- Job: join one wire of a sensing cable to a spring socket in the mating plug, at up to 9 V and 1 mA.
- Mating end: 1.57 mm diameter, entering a 1.8 mm hole and then two tin-plated leaves. The tip stands 9.1 mm ahead of the housing floor's front face, which is the datum.
- Housing floor: 3 mm thick, with a 2.1 mm hole. The contact goes in from behind and must not pass through.
- Retainer: a flat face 7.9 mm behind the datum, with a 1.1 mm hole for the wire. It stops the contact backing out.
- Wire: 1 mm over its insulation, with a 0.7 mm conductor bundle stripped for 2.5 mm.
- Neighbouring contacts are 4.0 mm away, centre to centre.
- Cable pull is carried elsewhere.
- −20 to 75 °C, damp air; 80,000 a year.

A solid pin with no undercut can be cold-headed from 2 mm brass wire, which suits 80,000 a year. Tin over nickel matches the socket's leaves.

The nose is rounded at 0.7 mm so that it finds the hole and spreads the leaves without scraping. The 2.0 mm shank has 0.05 mm a side in the floor. Behind it a collar, 2.8 mm across and 0.8 mm thick, stops against the floor's back and still leaves about 1.2 mm to the next collar.

The barrel is 4 mm long and ends 0.1 mm short of the retainer. Its 1.1 mm bore is 3 mm deep, so 0.5 mm of insulation enters behind the stripped conductor. Over 2 mm the barrel is crimped down to a 0.64 mm bore, which squeezes the bundle's area by 1 − (0.64/0.7)² = 16%.

The part in CadQuery (millimetres):

```python
"""Pin contact, with its tip toward +z. The datum, the front face of the housing's floor, is at z = -1.1 (FLOOR_Z)."""

import cadquery as cq
import math

CRIMPED_D = 0.64
PIN_D = 1.57
NOSE_L = 12.3
PLAY = 0.2
EDGE = 0.4
ROUND = 0.2
SHROUD_L = 11
FLOOR_Z, FLOOR_T = SHROUD_L - NOSE_L + PLAY, 3  # the mating nose stops on the floor
PIN_TIP, TIP_R = 8, 0.7
SHANK_D, COLLAR_D, COLLAR_T = 2, 2.8, 0.8  # the shank slips into the floor, up to the collar
BARREL_L, BARREL_BORE, BARREL_DEPTH, CRIMP_L = 4, 1.1, 3, 2
PIN_SEAT = FLOOR_Z - FLOOR_T
PIN_END = PIN_SEAT - COLLAR_T - BARREL_L


def pin_outline(crimped):
    """Half section of the pin, with its barrel open or closed on the conductor."""
    r, bore, bottom, back = SHANK_D / 2, BARREL_BORE / 2, PIN_END + BARREL_DEPTH, PIN_SEAT - COLLAR_T
    inner = CRIMPED_D / 2 if crimped else bore
    outer, grip = math.sqrt(r ** 2 - bore ** 2 + inner ** 2), bottom - CRIMP_L
    return [(0, PIN_TIP), (PIN_D / 2, PIN_TIP), (PIN_D / 2, FLOOR_Z), (r, FLOOR_Z - EDGE), (r, PIN_SEAT), (COLLAR_D / 2, PIN_SEAT), (COLLAR_D / 2, back), (r, back),
            (r, bottom), (outer, bottom - ROUND), (outer, grip), (r, grip - ROUND), (r, PIN_END), (bore, PIN_END), (bore, grip - ROUND), (inner, grip), (inner, bottom), (0, bottom)]


crimped = True

pin = (
    cq.Workplane("XZ")
    .polyline(pin_outline(crimped))
    .close()
    .revolve(360, (0, 0), (0, 1))
    .faces(">Z")
    .edges()
    .fillet(TIP_R)
)

result = pin
```
